The body gives a toy truck its looks: an extended-cab pickup with windows, a load bed and door lines. Datum: body frame; x forward, y left, z up, mm.
- Rests on cups at z −6: 6.3 across at (52, ±7.5), 6.9 at (155, ±13), with screws from below.
- Wing stays stand on z 4 at y ±33: 2.2 pegs at x −14 and −1, screws at x −22 and 7.
- Whip aerial: screw at (17, 0), seat z 8. Its lead, with a 4.8 wide tag, passes down at (31, 0).
- Engine ornament on z 25.5, x 148–177, y ±19: screw (167, 0), 3 mm pegs (155, ±13).
- Grille on x 192: screws y ±21, z −3.2; 3 mm pegs y ±33, z 7.
- Exhaust on the left: 3 mm pegs at x 52, z ±6.
- Tracks run beyond y ±62.
- Moulds may have three slides. 100,000 a year.

A shell in one piece saves joining a cab to a bed, and it suits ABS: tough, glossy from the mould and easy to glue trim to. It is about 221 mm long and 97 wide over the wheel-arch flares, well clear of the tracks. Walls are about 2 mm, and the flares and the ornament's plinth are cored from inside to match, leaving the posts and the screw's boss. Left solid, the flares would be 4 to 5 mm through, and the plinth, down to the bonnet's underside, 3 to 4.5 mm. Such lumps sink, and 5 mm takes some six times as long to cool as 2 mm.

The shape is open below, so one core fills it. Side windows, door seams and the exhaust's holes face sideways and come from two slides. The grille's seat takes the third. All the windows are recesses, 0.5 mm deep or less, so there is no glazing to fit or lose. The rear window faces backward, where no slide is left, and a level upper edge would be a 0.2 mm undercut that the cavity would scrape on its way up. So that recess runs out to nothing over its top 2 mm, and its corners are square; the cab's lean then lets it draw upward.

The bonnet posts do two jobs: a screw enters from below and the ornament's peg from above. At the bed, two posts drop from the floor to the same seat. The bed floor is pierced for the wing stays, and a raised boss takes the aerial's screw. The lead's hole is 5.4 mm, so its soldered tag passes through.

The part in CadQuery (millimetres):

```python
"""Body."""

from math import atan2, hypot, radians, tan
import cadquery as cq

XY, XZ, YZ = cq.Plane.named("XY"), cq.Plane.named("XZ"), cq.Plane.named("YZ")
SIDES = -1, 1
WALL = 2
DRAFT = 1
FINE_DRAFT = 0.5  # ribs, bosses and bores
COVE, ROOT = WALL / 2, 0.6  # radii of inside corners: between walls, and at ribs and bosses
PILOT, CLEARANCE, BOSS, HEAD_ROOM = 2.05, 2.9, 5.6, 5.6  # for 2.6 tapping screws
LEAD_IN = 0.4
TAG_WAY = 5.4
TAIL_X, FACE_X, SEAT_Z = -29, 192, -6  # SEAT_Z: where it lies on the deck
BODY_ROWS = [(-31, 45.6, 20.5, 0.3), (0, 46.4, 20.7, 0.3), (30, 46.5, 21, 0.3), (60, 46.5, 21.3, 0.4), (95, 46.5, 22, 1.2), (130, 46.5, 23, 2), (155, 46.3, 22.4, 2),
             (172, 45.9, 21.5, 2), (184, 45.2, 20.1, 1.9), (194, 44.2, 17, 1.5)]
CREASE_Z, BULGE_W = 9, 24
CAB_FOOT, CAB_ROOF = (18, 58.5, 134, 44), (50.5, 62.5, 104, 36)  # height, rear, front, half width
SCREEN_BOW = 4
REAR_ARCH = [(-12, -13), (-3.5, 0, 8), (32, 0, 10), (46, -20)]
FRONT_ARCH = [(129.5, -20), (139, 5, 9), (174, 5, 9), (184.5, -9)]
TAIL_SKIRT, SILL_Z, NOSE_SKIRT, FLARE_W = -11, -18, -7, 48.5
SIDE_WINDOWS = [[(65, 25, 1), (74, 25, 1), (73, 44.5, 1.5), (67, 44.5, 1.5)], [(78, 25, 1.5), (104, 25, 1), (101.5, 44.5, 1), (77, 44.5, 2.5)], [(106, 25, 0.6), (121.5, 25, 0.6), (104, 41.5, 0.6)]]
DOOR_SEAMS, ROOF_SEAM, BONNET_SEAM, SEAM_W, SEAM_DEPTH = (75.5, 126), 74, 37, 1, 0.35
BED_X, BED_W, BED_Z = (TAIL_X + 2.4, 57), 38.5, 4
BED_POSTS = [(52, s * 7.5) for s in SIDES]
BONNET_POSTS = [(155, s * 13) for s in SIDES]
PLINTH_Z = 25.5
BLOWER_X = (148, 177)
BLOWER_SCREW = (167, 0)
GRILLE_SCREWS, GRILLE_PEGS = [(s * 21, -3.2) for s in SIDES], [(s * 33, 7) for s in SIDES]  # across, up
STACK_X = 52
STACK_PEGS = (-6, 6)
PEG = 3
STAY_Y = 33
STAY_POST = -22
STAY_FOOT = 7
STAY_PEGS, STAY_PEG = (-14, -1), 2.2
STAY_SCREWS = [(x, s * STAY_Y) for x in (STAY_POST, STAY_FOOT) for s in SIDES]
WHIP_SCREW = (17, 0)
WHIP_SEAT = 8
BED_LEAD_HOLE = (31, 0)


def polygon(*corners):
    """Through corners (x, y) or (x, y, radius)."""
    points = [cq.Vector(c[0], c[1], 0) for c in corners]
    hand = 1 if sum(a.cross(b).z for a, b in zip(points, points[1:] + points[:1])) > 0 else -1

    def wire(grow=0):
        turns = []
        for k, corner in enumerate(corners):
            come, go = (points[k] - points[k - 1]).normalized(), (points[(k + 1) % len(points)] - points[k]).normalized()
            tip = points[k] + (come + go).cross(cq.Vector(0, 0, hand)) * (grow / (1 + come.dot(go)))
            bend = atan2(come.cross(go).z, come.dot(go))
            radius = max(corner[2] + (grow if bend * hand > 0 else -grow), 0.3) if corner[2:] and corner[2] else 0
            leg = radius * tan(abs(bend) / 2)
            if radius:
                middle = tip + (go - come).normalized() * (hypot(leg, radius) - radius)
            else:
                middle = tip
            turns.append((tip - come * leg, middle, tip + go * leg, radius))
        edges = []
        for (start, middle, end, radius), after in zip(turns, turns[1:] + turns[:1]):
            if radius:
                edges.append(cq.Edge.makeThreePointArc(start, middle, end))
            edges.append(cq.Edge.makeLine(end, after[0]))
        return cq.Wire.assembleEdges(edges)
    return wire


def rect(x0, x1, y0, y1, radius=0):
    return polygon((x0, y0, radius), (x1, y0, radius), (x1, y1, radius), (x0, y1, radius))


def outline(shape, z, grow=0, on=XY):
    return shape(grow).moved(cq.Location(on) * cq.Location((0, 0, z)))


def pad(shape, z0, z1, draft=DRAFT, grow=0, on=XY):
    """The outline at z0, extruded to z1 and narrowing on the way."""
    first = outline(shape, z0, grow, on)
    if not draft:
        return cq.Workplane(obj=cq.Solid.extrudeLinear(first, [], on.zDir * (z1 - z0)))
    last = outline(shape, z1, grow - abs(z1 - z0) * tan(radians(draft)), on)
    return cq.Workplane(obj=cq.Solid.makeLoft([first, last], True))


def bosses(spots, d, z0, z1, draft=FINE_DRAFT, on=XY):
    """Round posts, d across at z0 and narrowing toward z1."""
    high, way = abs(z1 - z0), on.zDir * (z1 - z0)
    feet = [on.toWorldCoords((x, y, z0)) for x, y in spots]
    if draft:
        posts = [cq.Solid.makeCone(d / 2, d / 2 - high * tan(radians(draft)), high, foot, way) for foot in feet]
    else:
        posts = [cq.Solid.makeCylinder(d / 2, high, foot, way) for foot in feet]
    return cq.Workplane("XY").newObject(posts)


def holes(spots, d, z0, z1, draft=0, on=XY, lead=0):
    """Holes from their mouth at z0 to z1, with a lead-in chamfer if asked."""
    bores = bosses(spots, d, z0, z1, draft, on)
    if lead:
        bores = bores.add(bosses(spots, d + 2 * lead, z0, z0 + (lead + 0.2) * (1 if z1 > z0 else -1), 45, on))
    return bores


def pilots(spots, z0, z1):
    """Cored holes for tapping screws."""
    return holes(spots, PILOT, z0, z1, FINE_DRAFT, lead=LEAD_IN)


def rooted_bosses(spots, d, z0, z1, draft=FINE_DRAFT, radius=ROOT):
    """Round posts that stand on the level z0, with a radius at their root."""
    high, toe = abs(z1 - z0), d / 2 + radius + 0.1
    profile = polygon((0, -0.2), (toe, -0.2), (toe, 0), (d / 2, 0, radius), (d / 2 - high * tan(radians(draft)), high), (0, high))
    posts = []
    for x, y in spots:
        plane = cq.Plane((x, y, z0), (1, 0, 0), (0, -1 if z1 > z0 else 1, 0))
        posts.append(cq.Workplane(plane).add(outline(profile, 0, on=plane)).toPending().revolve(360, (0, 0, 0), (0, 1, 0)).val())
    return cq.Workplane("XY").newObject(posts)


def rounded_pad(shape, z0, z1, radius, draft=DRAFT):
    """A drafted block whose top edges are rounded."""
    return pad(shape, z0, z1, draft).edges(">Z").fillet(radius)


def cab_plan(rear, front, half):
    return polygon((rear, -half, 5), (front, -half, 5), (front + SCREEN_BOW, 0, 150), (front, half, 5), (rear, half, 5))


def cab(inset):
    (z0, *foot), (z1, *roof) = CAB_FOOT, CAB_ROOF
    lean = (foot[1] - roof[1]) / (z1 - z0)
    back = inset * (hypot(1, lean) - 1)  # keeps the sloping windscreen a full wall thick
    plans = []
    for z in (z0 - inset / 2, z1 - inset):
        rear, front, half = [a + (b - a) * (z - z0) / (z1 - z0) for a, b in zip(foot, roof)]
        plans.append(outline(cab_plan(rear, front - back, half), z, -inset))
    return cq.Workplane(obj=cq.Solid.makeLoft(plans, True)).edges(">Z").fillet(3.5 - inset)


def skin(inset):
    """Flanks, bonnet and cab as one solid; with an inset, the room inside them."""
    def section(x, half, high, crown):
        side = [(half + 0.6, SILL_Z - 6), (half, CREASE_Z), (half - 1.8, high, 3.4), (BULGE_W + 2, high + crown / 2), (BULGE_W, high + crown)]
        return outline(polygon(*side, *[(-y, *rest) for y, *rest in side[::-1]]), x, -inset, YZ)

    nose = cq.Plane((FACE_X - inset, 0, NOSE_SKIRT), (0, 1, 0), (1, 0, tan(radians(FINE_DRAFT)) if inset else 0))
    return (
        cq.Workplane(obj=cq.Solid.makeLoft([section(*row) for row in BODY_ROWS]))
        .intersect(pad(rect(TAIL_X - 0.4, FACE_X + 20, -60, 60), SILL_Z - 8, 40, grow=-inset))
        .cut(cq.Workplane(nose).rect(300, 300).extrude(50))
        .union(cab(inset))
    )


def on_arch(a, b, z):
    return a[0] + (b[0] - a[0]) * (z - a[1]) / (b[1] - a[1]), z


UNDERSIDE = polygon((TAIL_X - 60, TAIL_SKIRT), on_arch(*REAR_ARCH[:2], TAIL_SKIRT), *REAR_ARCH[1:3], on_arch(*REAR_ARCH[2:], SILL_Z), on_arch(*FRONT_ARCH[:2], SILL_Z), *FRONT_ARCH[1:3],
                    on_arch(*FRONT_ARCH[2:], NOSE_SKIRT), (FACE_X + 60, NOSE_SKIRT), (FACE_X + 60, -80), (TAIL_X - 60, -80))
BED = rect(*BED_X, -BED_W, BED_W, 2)
BED_TOP = 24

body = skin(0)
for s in SIDES:
    for arch in (REAR_ARCH, FRONT_ARCH):  # flares
        body = body.union(pad(polygon(*arch), s * (FLARE_W - 4), s * FLARE_W, 40, 7.2, XZ))
    body = body.union(pad(rect(DOOR_SEAMS[0] + 4, DOOR_SEAMS[0] + 12, 13, 16, 1), s * 44.8, s * 46.8, 15, on=XZ))  # door handle
body = body.cut(skin(WALL)).cut(pad(UNDERSIDE, -60, 60, 0, on=XZ))
# inside corners of the front and tail walls, but not their lower rims
body = body.edges(cq.selectors.BoxSelector((FACE_X - 3, -44, NOSE_SKIRT + 0.5), (FACE_X - 1, 44, 60))).fillet(COVE)
body = body.edges(cq.selectors.BoxSelector((TAIL_X + 1, -60, TAIL_SKIRT + 0.5), (TAIL_X + 3, 60, 60))).fillet(COVE)
for s in SIDES:
    for arch in (REAR_ARCH, FRONT_ARCH):  # cores the flares to an even wall; the hollows widen downward, so that the core draws
        body = body.cut(pad(polygon(*arch), s * (FLARE_W - 6), s * (FLARE_W - WALL), 30, 4.8, XZ.rotated((-s * FINE_DRAFT, 0, 0))))

# bed
body = body.union(pad(rect(TAIL_X + 1.4, BED_X[1] + WALL, -BED_W - WALL, BED_W + WALL, 1), 20.1, BED_Z - WALL))
x, z = TAIL_X + WALL, BED_Z - WALL  # a radius where its floor meets the tail
body = body.union(pad(polygon((x - 1, z + 1), (x - 1, z - 2), (x, z - 2), (x, z, COVE), (x + 2, z), (x + 2, z + 1)), -BED_W - 1, BED_W + 1, 0, on=XZ))
bed = pad(BED, BED_TOP, BED_Z)
for s in SIDES:
    bed = bed.cut(rounded_pad(rect(14, 42, s * 29, s * (BED_W + 1), 3), BED_Z - 1, 11, 2.5, 6))  # wheel wells
body = body.cut(bed.edges("<Z").fillet(ROOT))
for s in SIDES:
    body = body.cut(rounded_pad(rect(16, 40, s * 31, s * (BED_W + 3.5), 1.5), BED_Z - WALL, 9, ROOT, 6))
    for y in (12, 20):
        body = body.union(pad(rect(BED_X[0] + 4, 44, s * y - 1.5, s * y + 1.5, 1), BED_Z, BED_Z + 0.6, 20))  # floor ribs
body = (
    body.cut(holes([(x, s * STAY_Y) for s in SIDES for x in STAY_PEGS], STAY_PEG + 0.2, BED_Z, BED_Z - WALL))
    .cut(holes(STAY_SCREWS, CLEARANCE, BED_Z, BED_Z - WALL))
    .union(rooted_bosses([WHIP_SCREW], BOSS + 0.6, BED_Z, WHIP_SEAT, DRAFT))
    .union(rooted_bosses([WHIP_SCREW], BOSS, BED_Z - WALL, -1, DRAFT))
    .cut(pilots([WHIP_SCREW], WHIP_SEAT, 0.3))
    .cut(holes([BED_LEAD_HOLE], TAG_WAY, BED_Z, BED_Z - WALL))
)

# windows, and the seams of doors, roof and bonnet
panes = [pad(polygon(*pane), s * 30, s * 50, 0, on=XZ) for pane in SIDE_WINDOWS for s in SIDES]
panes.append(pad(polygon((110.5, -31.5, 2), (128, -37, 2), (131.5, 0, 150), (128, 37, 2), (110.5, 31.5, 2), (113.5, 0, 140)), 26.5, 50, 0))
glass = cab(0.5)
for pane in panes:
    body = body.cut(pane.cut(glass))
# rear window: its recess runs out to nothing over the top 2 mm, so that the cavity draws upward
(low, _), (high, _) = [on_arch(CAB_FOOT[1::-1], CAB_ROOF[1::-1], up) for up in (28, 42)]
body = body.cut(pad(polygon((55, 28), (low + 0.2, 28), (high + 0.2, 42), (high + 0.3, 46), (55, 46)), -28, 28, 0, on=XZ))
for s in SIDES:
    for x in DOOR_SEAMS:
        seam = polygon((s * 50, SILL_Z + 3), (s * 46.55, SILL_Z + 3), (s * 46.1, CREASE_Z), (s * 44.95, 17.5), (s * 50, 17.5))
        body = body.cut(pad(seam, x - SEAM_W / 2, x + SEAM_W / 2, 0, on=YZ))
body = body.cut(pad(rect(ROOF_SEAM - SEAM_W / 2, ROOF_SEAM + SEAM_W / 2, -34.5, 34.5), 48, 52, 0).cut(cab(SEAM_DEPTH)))
seam_floor = skin(SEAM_DEPTH)
for s in SIDES:
    shut_line = pad(rect(138, FACE_X - 1.5, s * (BONNET_SEAM - SEAM_W / 2), s * (BONNET_SEAM + SEAM_W / 2)), 15, 28, 0)
    body = body.cut(shut_line.cut(seam_floor))

# seats, posts and holes for deck and trim
body = (
    body.union(pad(rect(*BLOWER_X, -19, 19, 2), PLINTH_Z - 3, PLINTH_Z, 3))
    .cut(rounded_pad(rect(BLOWER_X[0] + WALL, BLOWER_X[1] - WALL, WALL - 19, 19 - WALL, 2), PLINTH_Z - 5, PLINTH_Z - WALL, ROOT))  # cores the plinth to an even wall
    .union(bosses([BLOWER_SCREW], HEAD_ROOM + 1, PLINTH_Z - 1, PLINTH_Z - 4))
    .cut(holes([BLOWER_SCREW], CLEARANCE, PLINTH_Z, PLINTH_Z - 4))
    .union(bosses(BONNET_POSTS, BOSS + 1, PLINTH_Z - 1, SEAT_Z))
    .cut(holes(BONNET_POSTS, PEG + 0.2, PLINTH_Z, SEAT_Z + 10, FINE_DRAFT))
    .cut(pilots(BONNET_POSTS, SEAT_Z, SEAT_Z + 8.5))
    .union(rooted_bosses(BED_POSTS, BOSS, BED_Z - WALL, SEAT_Z))
    .cut(pilots(BED_POSTS, SEAT_Z, BED_Z - 1.6))
    .cut(holes(GRILLE_SCREWS, CLEARANCE, FACE_X, FACE_X - 3, on=YZ))
    .cut(holes(GRILLE_PEGS, PEG + 0.2, FACE_X, FACE_X - 3, on=YZ))
    .cut(holes([(STACK_X, z) for z in STACK_PEGS], PEG + 0.1, -50, -43.5, on=XZ))
)

result = body
```
